- Job: a fixed pivot on a pipe crawler. Two hold the lifting bail, two hold the upper ends of the lift's arms. One design must serve both.
- Datum: the tapped aluminium face, on the pivot's axis.
- Thread in that face: M6, 8 mm of full depth.
- At the bail: a steel plate with an 8.1 mm bore covers the first 3 mm; a plastic bush, bore 8.1 mm, ends at 9.5 mm.
- At the arms: a plastic bush, bore 8.1 mm, ends at 9.9 mm. Its outside is 10 mm.
- The bushes must keep turning when the bolt is tight, and the arm or bail must not slip off.
- Load: 270 N crosswise at the bail, about 7 mm from the datum; 300 N at the arms, 6.5 mm out, in a knock.
- At the bail, the tyres' inner faces lie 28 mm out from the datum.
- Sewage; 1,200 a year.

- **Seat:** the bolt tightens on a shoulder 10 mm long, so its head never clamps a bush. That leaves 0.1 mm at the arms and 0.5 mm at the bail.
- **Journal:** 7.94 mm across, to turn freely in 8.1 mm bores. At the bail the plate's bore stands 0.08 mm clear all round, so the plate takes no load while the seat is closed, and the lever is the full 7 mm: 270 × 7 over a section modulus of 49 mm³ is 39 MPa.
- **Weakest section:** the 4.6 mm relief at the thread, so the shoulder's seat has to take the bending. At the arms that is 300 × 6.5 / 33 = 59 MPa at its edge. Over 21 mm² of seat, a clamp force of 1.3 kN keeps it closed and puts 78 MPa on the relief.
- **Locking:** medium-strength threadlocker on the thread, and 2 N m. A plain thread alone can work loose as the bail or arm turns under the bolt's head, and a lost bolt can drop the crawler. Over 0.2 × 6 mm, that torque gives about 1.7 kN, more than the 1.3 kN that the seat needs, and 100 MPa on the relief. The bolt still comes out with a spanner; its threads are then cleaned and given fresh threadlocker.
- **Head:** a collar 18 mm across and 2.5 mm thick covers the 10 mm bush and retains the arm. A 16 mm hexagon, 6 mm high, stands on it. The head ends 18.5 mm out, well inside the tyre.
- **Making:** 316 stainless for sewage. Thread and shoulder are turned in one chucking, so they run true to each other, and the hexagon is milled.

The model, in build123d:

```python
"""Pivot bolt, fitted with medium-strength threadlocker and tightened to 2 N m."""

from build123d import *

SUB = Mode.SUBTRACT
PIVOT_D = 8
PIVOT_SHOULDER = 10
PIVOT_THREAD = 8


def turned(*points, axis=Axis.Z, mode=Mode.ADD):
    """A body of revolution through (radius, place along the axis)."""
    half = Plane.XZ * profile(*points) if axis == Axis.Z else profile(*(p[::-1] for p in points))
    revolve(half, axis, mode=mode)


def profile(*points):
    """A polygon of (x, y) or (x, y, corner radius)."""
    with BuildSketch() as sketch:
        with BuildLine():
            Polyline(*(p[:2] for p in points), close=True)
        make_face()
        for x, y, r in (p for p in points if len(p) == 3):
            fillet(sketch.vertices().sort_by_distance((x, y, 0))[0], r)
    return sketch.sketch


r = PIVOT_D / 2 - 0.03
with BuildPart() as part:
    turned((0, -PIVOT_THREAD), (2.4, -PIVOT_THREAD), (3, 0.6 - PIVOT_THREAD), (3, -2), (2.3, -2), (2.3, 0), (r, 0), (r, PIVOT_SHOULDER), (9, PIVOT_SHOULDER),
           (9, PIVOT_SHOULDER + 7.5), (7.8, PIVOT_SHOULDER + 8.5), (0, PIVOT_SHOULDER + 8.5))
    with BuildSketch(Plane.XY.offset(PIVOT_SHOULDER + 2.5)):
        Circle(10)
        RegularPolygon(8, 6, major_radius=False, mode=SUB)
    extrude(amount=6, mode=SUB)

result = part.part
```
